On the deck of a robot carriage stands an upright that holds up the moving end of a cable chain.

- A horizontal arm, 60 wide, lies on its top, 150 above the deck. Two M6 screws, 36 apart along the track, come down into it.
- The chain hangs on the arm 325 out to the side, beyond the deck's edge. With the arm's weight, the upright bears 24 N m sideways.
- The chain's end may sink by 2 mm at most through this part's bending.
- Braking at 2.7 m/s² pulls about 20 N along the track at the top.
- It stands on a strip of deck 58 wide, between the edge and a gearbox plate. The deck can be tapped from above.
- A 6 mm cable runs down its outer side and needs one clip.
- Sixty a year.

The upright is bent sideways by 24 N m, and it is the bending that counts, not the strength. In 60 x 15 aluminium the stress is only 24,000 / 2,250 = 11 MPa. Over 150 of height it leans by 24,000 x 150 / (69,000 x 16,900) = 0.003, which lowers the chain by 1 mm. A 12 mm plate would use up the whole 2 mm.

I cut it in one piece from 15 mm 6061 plate, as an upside-down T. The foot is 100 long and 15 high, with two M6 clearance holes 82 apart, so the screws go straight down beside the upright. Sideways they have a lever of only 7.5, so each pulls 24 / 0.0075 / 2 = 1.6 kN, which a tightened M6 holds easily.

The top has two M6 threads, 18 deep, for the arm. One M4 thread at 80 high takes the clip. Laser-cut, drilled and tapped.

The part in FreeCAD (millimetres):

```python
"""Chain post, drawn lying on its outer side: x runs along the track, y up from the deck, z inward from the outer side."""

import FreeCAD as App
import Part
from FreeCAD import Vector

PITCH = {3: 0.5, 4: 0.7, 5: 0.8, 6: 1.0, 8: 1.25, 10: 1.5, 12: 1.75, 16: 2.0, 20: 2.5}  # ISO coarse threads
TAP_DRILL = {3: 2.5, 4: 3.3, 5: 4.2, 6: 5.0, 8: 6.8, 10: 8.5, 12: 10.2, 16: 14.0, 20: 17.5}
CLEAR = {3: 3.4, 4: 4.5, 5: 5.5, 6: 6.6, 8: 9.0, 10: 11.0, 16: 17.5, 20: 22.0}  # ISO 273, medium
TAP_RUNOUT = 3  # pitches of drilled hole under a blind thread
POST_W = 60
POST_T = 15
POST_H = 150
POST_FOOT_L, POST_FOOT_H, POST_FOOT_HOLES, POST_TOP_HOLES, POST_TAP = 100, 15, (-41, 41), (-18, 18), 18  # M6
CLIP_REACH = 10
POST_CLIP_Z = 80
DOWN = Vector(0, -1, 0)  # from the top towards the deck
INWARD = Vector(0, 0, 1)


def blind_thread(shape, size, depth, place, direction):
    """A blind tapped hole from place along direction."""
    shape = shape.cut(Part.makeCylinder(size / 2, depth, place, direction))
    return shape.cut(Part.makeCylinder(TAP_DRILL[size] / 2, depth + TAP_RUNOUT * PITCH[size], place, direction))


def through(shape, diameter, depth, place, direction):
    """A hole of that depth from place along direction."""
    return shape.cut(Part.makeCylinder(diameter / 2, depth, place, direction))


POST_CLIP_HOLE = (CLIP_REACH, POST_CLIP_Z)
CLIP_TAP = 8

foot = Part.makeBox(POST_FOOT_L, POST_FOOT_H, POST_T, Vector(-POST_FOOT_L / 2, 0, 0))
upright = Part.makeBox(POST_W, POST_H, POST_T, Vector(-POST_W / 2, 0, 0))
post = foot.fuse(upright).removeSplitter()
for x in POST_FOOT_HOLES:
    post = through(post, CLEAR[6], POST_FOOT_H, Vector(x, POST_FOOT_H, POST_T / 2), DOWN)
for x in POST_TOP_HOLES:
    post = blind_thread(post, 6, POST_TAP, Vector(x, POST_H, POST_T / 2), DOWN)
post = blind_thread(post, 4, CLIP_TAP, Vector(*POST_CLIP_HOLE, 0), INWARD)

result = post
Part.show(result)
```
